A drone's right wing is made of an upper and a lower plastic skin, each 1.1 mm thick, which meet edge to edge along the leading edge. That seam takes the knocks when hired aircraft are carried and packed. A backing piece is wanted behind it, in the outer bay.

- Bay length 365 mm, between a rib and the wing tip's spigot.
- The leading edge runs back by 63 mm over that length, in a slight curve.
- Outside thickness of the wing, 11 mm behind the edge: 17 mm at the inner end, 14 mm at the outer.
- A foam core begins 13 mm behind the edge.
- It must join both skins and guide the upper one to its place as the wing is closed.
- Air pressure is only 590 Pa; handling decides.
- One per aircraft, 120 a year.

Two edges of 1.1 mm have almost no glue area of their own, so the strip carries the joint. It is a channel that wraps round the inside of the nose and laps each skin for 11 mm. Its edges are cut square to the skins, so the upper one reaches 12.1 mm behind the leading edge and leaves 0.9 mm to the core. Bonded to the lower skin first, it stands up as a guide for the upper one.

The section changes all along the curved edge. Sintered PA12 follows that without a tool, and it is tough enough for knocks. The strip is built standing on end, so that it stays straight.

The wall is 1.2 mm, and the outside lies 0.2 mm under the skins for glue. Each end stops 0.3 mm short of its neighbour, so the strip is 364.4 mm long. Sintering holds such a length only to about 0.3%, or 1.1 mm, so a long one can outgrow the 365 mm bay by 0.5 mm. Measure each strip before it is glued, square from end face to end face, and sand an end down if it is over 364.4 mm. Along its slanting edge a good strip reads 370 mm.

The model, in CadQuery:

```python
"""Starboard outer nose strip, at its place on the aircraft: X runs to port from the middle, Y aft from the nose, Z up from the feet."""

import math
import cadquery as cq

SKIN = 1.1
NYLON_WALL = 1.2
PLAY = 0.3
BOND = 0.2
ROOT_X, TIP_X, HALF_SPAN, CHORD_Z = 112, 1096, 1375, 228  # the tip is a piece of its own
WING_ROWS = [  # x, leading edge, trailing edge, thickness
    (30, 425, 690, 36), (ROOT_X, 426, 691, 36), (300, 432, 694, 35), (480, 446, 700, 33), (700, 473, 707, 30), (900, 505, 714, 26), (1060, 533, 719, 23),
    (1190, 568, 724, 18), (1250, 588, 726, 15), (1290, 606, 727, 13), (1337, 640, 729, 9), (1362, 672, 730, 5), (HALF_SPAN, 712, 730, 2)]
NOSE_LAP, TIP_SPIGOT = 11, 12  # a strip laps both skins behind the leading edge
AILERON_X = 719


def loop(outer, inner):
    """A closed outline through runs of points: a spline through each run, and lines between them."""
    return cq.Wire.assembleEdges([
        cq.Edge.makeSpline(outer, parameters=list(range(len(outer)))),
        cq.Edge.makeLine(outer[-1], inner[0]),
        cq.Edge.makeSpline(inner, parameters=list(range(len(inner)))),
        cq.Edge.makeLine(inner[-1], outer[0]),
    ])


class Foil:
    """An aerofoil along X. Rows: station, leading edge, trailing edge, thickness. It closes roundly toward the station `tip`.
    level: its chord plane; camber: a share of the thickness; edge: half the trailing edge."""

    def __init__(self, rows, level, camber, edge, tip):
        self.rows, self.level, self.camber, self.edge, self.tip = rows, level, camber, edge, tip
        self.knots = [self.pace(r[0]) for r in rows]
        rates = [[(v - u) / (q - p) for u, v in zip(a[1:], b[1:])] for a, b, p, q in zip(rows, rows[1:], self.knots, self.knots[1:])]
        self.slopes = [rates[0], *([2 * p * q / (p + q) if p * q > 0 else 0 for p, q in zip(a, b)] for a, b in zip(rates, rates[1:])), rates[-1]]

    def pace(self, station):
        return math.copysign(abs(station - self.tip) ** 0.5, station - self.tip)

    def row(self, station):
        """The sizes at a station, on curves that pass through the rows and never overshoot them."""
        pace = self.pace(station)
        k = sum(knot <= pace for knot in self.knots[1:-1])
        h = self.knots[k + 1] - self.knots[k]
        t = (pace - self.knots[k]) / h
        return [(1 + 2 * t) * (1 - t) ** 2 * a + t * (1 - t) ** 2 * h * p + t * t * (3 - 2 * t) * b + t * t * (t - 1) * h * q
                for a, b, p, q in zip(self.rows[k][1:], self.rows[k + 1][1:], self.slopes[k], self.slopes[k + 1])]

    def normal(self, station, u):
        across = self.point(station, u + 1e-3) - self.point(station, u - 1e-3)
        return (self.point(station + 0.05, u) - self.point(station - 0.05, u)).cross(across).normalized()

    def inner(self, station, u, inset):
        """The point of that section which lies `inset` under the surface."""
        normal = self.normal(station, u)
        flat = cq.Vector(0, normal.y, normal.z)
        return self.point(station, u) - flat * (inset / flat.dot(flat))

    def flank(self, station, start, end, inset):
        return [self.inner(station, start + (end - start) * k / 16, inset) for k in range(17)]

    def point(self, station, u):
        """Runs round a section as u goes from -1 to 1."""
        lead, trail, thick = self.row(station)
        s = u * u
        half = 5 * thick * (0.2969 * abs(u) - 0.126 * s - 0.3516 * s**2 + 0.2843 * s**3 - 0.1036 * s**4) + self.edge * s  # NACA four-digit
        high = self.level + math.copysign(half, u) + 6.75 * self.camber * thick * s * (1 - s) ** 2
        return cq.Vector(station, lead + (trail - lead) * s, high)


WING = Foil(WING_ROWS, CHORD_Z, camber=0.18, edge=1, tip=HALF_SPAN + 2)


def nose_strip(start, end, wall):
    """Behind the seam of the leading edge, bonded to both skins."""
    def outline(x):
        lead, trail, _ = WING.row(x)
        u = math.sqrt(NOSE_LAP / (trail - lead))
        return loop(WING.flank(x, -u, u, SKIN + BOND), WING.flank(x, u, -u, SKIN + BOND + wall))

    sections = [outline(start + PLAY + (end - start - 2 * PLAY) * k / 8) for k in range(9)]
    return cq.Workplane(obj=cq.Solid.makeLoft(sections))


def make_port_outer_nose_strip():
    return nose_strip(*AILERON_BAY, NYLON_WALL)  # the longest of a wing's three strips, so its wall is thicker


AILERON_BAY = (AILERON_X, TIP_X - TIP_SPIGOT)
piece = make_port_outer_nose_strip()

result = piece.mirror("YZ")
```
